This is the outer half of a toy robot's right leg: thigh, ornamental knee and a wide shin that skirts the shoe. Datum: the hip axis on the joint between the leg's halves; x outward, y rearward, z up.

- Inner half: 2.3 × 8 screws at (y, z) = (-19, -57), (18.4, -53.8) and (7, -11), heads 2.6 inboard, sockets 4.7 × 1. Its 8.6 mm hip tube enters 3.3 past the joint.
- Shoe: a 10.2 mm boss with a 7.6 mm bore, x 17.3 to 22.4, at z -71. It swings ±10° and takes 45 N. The shoe's side reaches x 24 near z -86.
- Spring: 5 mm across, pushes up with 2.8 N at x 3, y 18.4, z -56.6.
- A link's 5.2 mm eye reaches x 2.8 at (-9, -7.5), swings ±10° about the hip axis, and needs centring until its pin is fitted.
- A gearbox, 23 wide and out to x 14, fills the shin up to z -44.

Falls of 850 mm. 200,000 a year.

The leg is a visible shell that must also hold a pivot, so it is ABS, injection moulded and parted on the joint, with 1.6 mm walls.

A hollow 7.4 mm peg grows from the skirt into the shoe's bore. Coring it avoids a thick lump behind the visible face. At 45 N on the middle of the boss, 2.7 mm from the peg's collar, it sees only about 3.5 MPa. A fall is worse, so two ribs above the peg end 0.25 mm from the shoe's boss and land on it before the peg takes everything.

The skirt's lowest flap is thinned to 1 mm from inside, which lets it swing past the shoe without moving the outer surface.

Inside, a pocket holds the top of the spring, a ring takes the hip tube, and a hood with a curved slot centres the link's eye until its pin is fitted, then leaves it room through the whole ±10°. Three posts with 1.95 mm pilots receive the screws, hidden from the outer side.

The part in CadQuery (millimetres):

```python
"""Right leg outer. Drawn as the left one and mirrored, so its outer side faces -x. Heights count from the floor: the hip axis is at y = 0, z = 96, and the joint between the halves at x = 0."""

import math
import cadquery as cq

LEFT = cq.Vector(1, 0, 0)
BACK = cq.Vector(0, 1, 0)
UP = cq.Vector(0, 0, 1)
ARC = "arc"  # marks the middle point of an arc in an outline
LEG_WALL = 1.6
DRAFT = 1.5
PLAY = 0.15
LEAD_IN = 0.4  # chamfer where one piece enters another
LEG_X, SHOE_X = 29, 32
HIP_Z = 96
ANKLE_Z = 25
LEG_SWING = 10
LINK_Y, LINK_DROP = -9, 7.5  # the leg link's pivots lie ahead of and below hip and ankle
SCREW_D = 2.3
PILOT_D = 1.95
POST_D = 4.6
SPIGOT = 1
LEG_SCREWS = [(-19, 39), (18.4, 42.2), (7, 85)]


def oblong(u0, v0, u1, v1):
    return [(u0, v0), (u1, v0), (u1, v1), (u0, v1)]


def disc(u, v, d):
    return [(u - d / 2, v), (u, v - d / 2, ARC), (u + d / 2, v), (u, v + d / 2, ARC)]


# rows of a hull: height, the two ends on the seam, depth; then how full its sides and its crown are
THIGH_ROWS = [(70, -15.6, 11, 8.6), (76.5, -16, 12, 9.2), (80, -16.6, 13.4, 10.3), (90, -17, 14, 10.5), (96, -15.4, 13, 10), (100.4, -11.5, 9.5, 7.2), (102.8, -4.5, 3, 2.6)]
SHIN_ROWS = [(8, -30, 29, 26.2), (20, -28.3, 27.5, 25.8), (33, -26, 25.5, 24.6), (40, -24.2, 23.6, 22.2), (48, -21.4, 21, 18), (58, -18.2, 17.2, 12.9), (65, -17, 14.6, 10.2), (69, -17, 14.3, 10.2), (73, -17, 14.1, 10.3), (76.4, -17, 14, 10.4)]
THIGH = [(*row, 0.68, 0.7) for row in THIGH_ROWS]
SHIN = [(*row, 0.62, 0.62) for row in SHIN_ROWS]
HEM = [(-36, 36.5), (-27, 33.5), (-19, 28.8, ARC), (-10, 21.6), (-7.6, 19.8), (-4.8, 10.8), (5.4, 10.8), (9.5, 21.8), (17, 30.4, ARC), (26, 33.2), (36, 34), (36, 2), (-36, 2)]
SHIN_BANDS = [[(-36, 41.5), (-26, 37.8), (-18.5, 33, ARC), (-9, 25.6), (-9, 14), (-36, 14)], [(36, 39), (25, 37.6), (17, 34.6, ARC), (9.2, 27), (9.2, 14), (36, 14)], [(-26, 55), (-18.5, 51.8), (0, 41.6, ARC), (18.5, 51), (26, 54), (26, 55.4), (18, 52.3), (0, 42.9, ARC), (-18, 53.1), (-26, 56.4)]]
SHIN_RIDGE = [(-2.4, 66), (-6.4, 40), (-7.2, 30), (-3.6, 9), (4.6, 9), (8, 30), (7.6, 40), (4.4, 66)]
SHIN_DOTS = [(0.8, 59, 3.8), (0.7, 52.6, 4.6), (0.6, 45.6, 5.4)]
GRILLE = [(-2.8, 16), (3.7, 16), (4.8, 30), (0.5, 33.8, ARC), (-3.9, 30)]
GRILLE_Z, GRILLE_PITCH, GRILLE_BARS = 17.6, 2.7, 5
FLAP_TIP, FLAP_WALL = oblong(-9, 9, 9, 17), 1  # the tip of the outer flap is thinner inside, and so swings clear of the shoe's welt
SHIN_BADGES = [(1.6, [(6, 76), (7.8, 67.5), (6.2, 61.4)]), (2.5, [(2.9, 67), (4.4, 60.5), (3, 51.8)]), (1.4, [(6.6, 44.3), (7.2, 43.5), (8.6, 28)])]  # rise; half width and height of each corner
BADGE_SHIFT, BADGE_PROW = 0.9, 5
THIGH_PANEL, THIGH_RING = [(-20, 87.7), (-6, 87.7), (-5.4, 97.4), (-20, 100.6)], oblong(-22, 83.6, 22, 84.5)
PANEL_OFF_SEAM, PANEL_DEPTH = 3, 0.35
KNEE, KNEE_D, KNEE_TEETH, KNEE_OUT = (1, 70), 9.6, 12, 11.8
TAIL_D = 8.6
ANKLE_D, ANKLE_CORE, ANKLE_BOSS, ANKLE_SEAT, ANKLE_FACE = 7.4, 4.4, 10.2, 14.3, 19.4
SADDLE, SADDLE_END = oblong(1.9, ANKLE_Z, 3.2, 58), 16.8  # ribs in the skirt, which land on the shoe's boss in a fall
EYE_HOOD = [(-19, 89), (-19, 91.5), (-11.5, 94.5), (-9.2, 94.5), (-4.5, 90.2), (-5.7, 89)]  # centres the leg link's eye until the cross pin is in it
PRELOAD_FITTED = 10.4
PRELOAD_Y = 18.4
PRELOAD_Z = 29
CUP_BORE = 5.6
CUP_H = 1.4
EYE_D = 5.4


def tan(degrees):
    return math.tan(math.radians(degrees))


def eased(rows, trim, count):
    """Rows at even steps, on curves that pass through the given ones and never overshoot them."""
    steps = [max(math.dist(a[:2], b[:2]), math.dist(a[:3:2], b[:3:2]), abs(a[3] - b[3])) for a, b in zip(rows, rows[1:])]
    rates = [[(v - u) / h for u, v in zip(a, b)] for a, b, h in zip(rows, rows[1:], steps)]
    slopes = [rates[0], *([2 * p * q / (p + q) if p * q > 0 else 0 for p, q in zip(a, b)] for a, b in zip(rates, rates[1:])), rates[-1]]
    run, out = [sum(steps[:k]) for k in range(len(steps) + 1)], []
    for i in range(count):
        s = trim[0] + i * (run[-1] - sum(trim)) / (count - 1)
        k = min(max(sum(r <= s for r in run) - 1, 0), len(steps) - 1)
        t, h = (s - run[k]) / steps[k], steps[k]
        out.append([(1 + 2 * t) * (1 - t) ** 2 * a + t * (1 - t) ** 2 * h * p + t * t * (3 - 2 * t) * b + t * t * (t - 1) * h * q for a, b, p, q in zip(rows[k], rows[k + 1], slopes[k], slopes[k + 1])])
    return out


def arch(a, b, top, side, crown, lean):
    """One section of a hull: from a over top to b, and straight back along the seam."""
    mid, half, rise = (a + b) / 2, (b - a) / 2, top - (a + b) / 2
    draft = min(lean * side * rise.Length / half.Length, 0.5 * (1 - crown))
    flanks = [[mid + half * (s * u) + rise * w for u, w in ((1, 0), (1 - draft, side), (crown, 1), (0, 1))] for s in (-1, 1)]

    def at(f, t):
        return f[0] * (1 - t) ** 3 + f[1] * (3 * t * (1 - t) ** 2) + f[2] * (3 * t * t * (1 - t)) + f[3] * t**3

    points = [at(flanks[0], k / 3) for k in range(4)] + [at(flanks[1], k / 3) for k in (2, 1, 0)]
    over = cq.Edge.makeSpline(points, [flanks[0][1] - a, b - flanks[1][1]], parameters=list(range(7)), scale=False)
    return cq.Wire.assembleEdges([over, cq.Edge.makeLine(b, a)])


def flattened(face):
    """The face as a true plane, if its outline is flat."""
    try:
        return cq.Face.makeFromWires(face.outerWire())
    except ValueError:
        return face


def lofted(sections, ruled=False):
    """A loft whose flat faces are true planes."""
    faces = [flattened(face) for face in cq.Solid.makeLoft(sections, ruled).Faces()]
    return cq.Workplane(obj=cq.Solid.makeSolid(cq.Shell.makeShell(faces)))


def hull(rows, inset=0.0, past=0.0):
    """A smooth half body that stands on the seam, drafted all round. inset shrinks it (a room) or grows it (a raised panel); past carries it through the seam."""
    count = 2 * len(rows)
    trim = [max(inset, 0) * ((q[0] - p[0]) / math.dist(p[:2], q[:2])) ** 2 for p, q in (rows[:2], rows[:-3:-1])]
    rows = eased(rows, trim, count)
    rails = [[cq.Vector(0, y0, z), cq.Vector(0, y1, z), cq.Vector(d, (y0 + y1) / 2, z)] for z, y0, y1, d, *_ in rows]
    sections = []
    for k, (row, (a, b, top)) in enumerate(zip(rows, rails)):
        ways = [(q - p).normalized() for p, q in zip(rails[max(k - 1, 0)], rails[min(k + 1, count - 1)])]
        ways[2] = (ways[2] - BACK * ways[2].dot(BACK)).normalized()
        top = top + UP * (row[3] * tan(DRAFT) * (1 - 2 * k / (count - 1)))
        a, b, top = (p + (toward - way * toward.dot(way)).normalized() * inset for p, toward, way in zip((a, b, top), (BACK, BACK * -1, LEFT * -1), ways))
        rise = top - (a + b) / 2
        sink = rise * (past / rise.x)
        steep = 1 / max(min(abs(way.z) for way in ways[:2]), 0.3)
        sections.append(arch(a - sink, b - sink, top, *row[4:], tan(DRAFT) * steep))
    return lofted(sections)


def ring(outline, w, grow=0.0):
    """An outline of lines and arcs at the depth w, grown all round."""
    flat = [complex(*p[:2]) for p in outline]
    sense = math.copysign(1, sum((p.conjugate() * q).imag for p, q in zip(flat, flat[1:] + flat[:1])))
    points = []
    for p, q, r in zip(flat[-1:] + flat, flat, flat[1:] + flat[:1]):
        m, n = (e / abs(e) * -1j * sense for e in (q - p, r - q))
        q += (m + n) * grow / max(1 + (m.conjugate() * n).real, 0.3)
        points.append((q.real, q.imag))
    path = cq.Workplane("YZ", origin=(w, 0, 0)).moveTo(*points[0])
    for k, p in enumerate(outline):
        after = (k + 1) % len(outline)
        if ARC in p:
            path = path.threePointArc(points[k], points[after])
        elif ARC not in outline[after]:
            path = path.lineTo(*points[after])
    return path.wire().val()


def prism(outline, start=-2, end=38, draft=0.7, true_at=18):
    """An outline drawn along x. It narrows by draft, and has its true size at the depth true_at."""
    return lofted([ring(outline, w, (true_at - w) * tan(draft)) for w in (start, end)], ruled=True)


def rib(outline, start=-2, end=38):
    """A rib or pad inside a shell: true at its free end, thicker toward the wall."""
    return prism(outline, start, end, draft=-0.6, true_at=start)


def rod(u, v, d, start, end, draft=0.0):
    """A pin, boss or hole along x, d across at its start, widening by draft."""
    base, way, length = cq.Vector(start, u, v), LEFT * math.copysign(1, end - start), abs(end - start)
    if draft:
        return cq.Workplane(obj=cq.Solid.makeCone(d / 2, d / 2 + length * tan(draft), length, base, way))
    return cq.Workplane(obj=cq.Solid.makeCylinder(d / 2, length, base, way))


def pilot(u, v, start, end):
    """The cored hole that a tapping screw cuts its thread in."""
    return rod(u, v, PILOT_D, start, end, -0.55)


def post(u, v, start):
    return rod(u, v, POST_D, start, 36, 0.6).cut(pilot(u, v, start - 0.5, start + 17))


def relief(rows, rise, outlines):
    """Panels that stand proud of a hull."""
    panels = cq.Workplane().newObject([prism(o, draft=0.6).val() for o in outlines])
    return hull(rows, -rise).intersect(panels)


def spigot(u, v):
    """The tip of a post, which enters the well of the other half and locates it."""
    return rod(u, v, POST_D - 0.1, -SPIGOT, 0.5, 0.6).cut(rod(u, v, SCREW_D, -2, 1))


def badge(rise, corners):
    """Half of a plate on the shin's front, which rises to a ridge on the seam."""
    corners = [(w - BADGE_SHIFT, z) for w, z in corners]
    outline = [(0, corners[0][1] + 0.03 * abs(corners[0][0])), *corners, (0, corners[-1][1] - 0.03 * abs(corners[-1][0]))]
    plate = cq.Workplane("XZ", origin=(0, -5, 0)).polyline(outline).close().extrude(33)
    return hull(SHIN, -rise - 0.7, past=BADGE_PROW).intersect(plate)


def knee_boss(height):
    y, z = KNEE
    teeth = []
    for k in range(KNEE_TEETH):
        for part, r in ((0, 4.4), (0.5, 4.4), (0.6, 3.6), (0.9, 3.6)):
            a = math.tau * (k + part) / KNEE_TEETH
            teeth.append((y + r * math.cos(a), z + r * math.sin(a)))
    crown = cq.Workplane("YZ", origin=(height - 1, 0, 0)).polyline(teeth).close().extrude(1)
    return rod(y, z, KNEE_D, height - 0.6, 5, 5).union(crown).cut(rod(y, z, 3, height - 0.4, height + 1))


def leg_skin():
    skin = hull(SHIN).union(relief(SHIN, 0.6, SHIN_BANDS))
    for rise, corners in SHIN_BADGES:
        skin = skin.union(badge(rise, corners))
    heights = [GRILLE_Z + k * GRILLE_PITCH for k in range(GRILLE_BARS)]
    bars = [oblong(-4.3, z, 5.3, z + 1.3) for z in heights]
    return (
        skin.union(relief(SHIN, 1.4, [SHIN_RIDGE]).cut(prism(GRILLE, draft=-0.6)))
        .union(relief(SHIN, 1, bars))
        .union(relief(SHIN, 1.9, [disc(*dot) for dot in SHIN_DOTS]))
        .union(hull(THIGH))
        .union(relief(THIGH, 0.35, [THIGH_RING]))
        .cut(prism(THIGH_PANEL, PANEL_OFF_SEAM, draft=-0.6).cut(hull(THIGH, PANEL_DEPTH)))
        .union(knee_boss(KNEE_OUT))
    )


def leg_room(inset=LEG_WALL):
    return hull(SHIN, inset, past=1).union(hull(THIGH, inset, past=1))


def ankle_peg():
    """A hollow peg that runs in the shoe's boss, with a collar and two saddle ribs."""
    centre = SHOE_X - LEG_X
    tip, collar, r = centre + ANKLE_SEAT + 0.1, centre + ANKLE_FACE + PLAY, ANKLE_D / 2
    profile = [(tip, 0), (tip, r - LEAD_IN), (tip + LEAD_IN, r), (collar - 0.2, r + 0.05), (collar, r + 0.25), (collar, r + 1.1), (36, r + 1.25), (36, 0)]
    peg = cq.Workplane("XY", origin=(0, 0, ANKLE_Z)).polyline(profile).close().revolve(360, (0, 0, 0), (1, 0, 0))
    return (
        rib(SADDLE, centre + SADDLE_END)
        .union(rib([(-y, z) for y, z in SADDLE], centre + SADDLE_END))
        .cut(rod(0, ANKLE_Z, ANKLE_BOSS + 0.5, collar, 0, 0.55))
        .union(peg)
        .cut(rod(0, ANKLE_Z, ANKLE_CORE, tip - 1, 30, -0.55))
    )


def pin_path(degrees, out=0.0, on=0.0):
    """Where the cross pin lies in a thigh that has swung so far: moved out from the hip, and on along its arc."""
    pin = complex(LINK_Y, -LINK_DROP)
    p = (pin + pin / abs(pin) * complex(out, on)) * complex(math.cos(math.radians(degrees)), math.sin(math.radians(degrees)))
    return p.real, HIP_Z + p.imag


def eye_way():
    """The room in which the leg link's eye swings."""
    r, a = EYE_D / 2 + 0.3, LEG_SWING
    return [pin_path(-a, r), (*pin_path(0, r), ARC), pin_path(a, r), (*pin_path(a, 0, r), ARC), pin_path(a, -r), (*pin_path(0, -r), ARC), pin_path(-a, -r), (*pin_path(-a, 0, -r), ARC)]


def spring_pocket():
    """The upper seat of the ankle spring, open to the seam."""
    x, y, r, top = SHOE_X - LEG_X, PRELOAD_Y, CUP_BORE / 2, PRELOAD_Z + PRELOAD_FITTED
    bore = (
        cq.Workplane("XY", origin=(0, 0, top - 3))
        .moveTo(-3, y - r - 0.1)
        .lineTo(x, y - r)
        .threePointArc((x + r, y), (x, y + r))
        .lineTo(-3, y + r + 0.1)
        .close()
        .extrude(4)
        .intersect(prism(oblong(y - 5, top - 5, y + 5, top), -4, draft=1, true_at=x))
    )
    return rib(oblong(y - r - 1.1, top - CUP_H, y + 8, top + 1.2)).cut(bore)


def make_left_leg_outer():
    room = leg_room().union(hull(SHIN, FLAP_WALL, past=1).intersect(prism(FLAP_TIP, true_at=24)))
    for u, v in LEG_SCREWS:
        room = room.cut(post(u, v, -2))
    room = (
        room.cut(ankle_peg())
        .cut(spring_pocket())
        .cut(rod(0, HIP_Z, TAIL_D + 2.6, 1, 20, 1).cut(rod(0, HIP_Z, TAIL_D + 0.2, 0.5, 21, -0.8)))  # takes the tail of the hip socket
        .cut(rib(EYE_HOOD).cut(prism(eye_way(), -3, 20, true_at=3)))
    )
    leg = leg_skin().cut(room).cut(prism(HEM, draft=-0.6))
    for u, v in LEG_SCREWS:
        leg = leg.union(spigot(u, v))
    return leg


result = make_left_leg_outer().mirror("YZ")
```
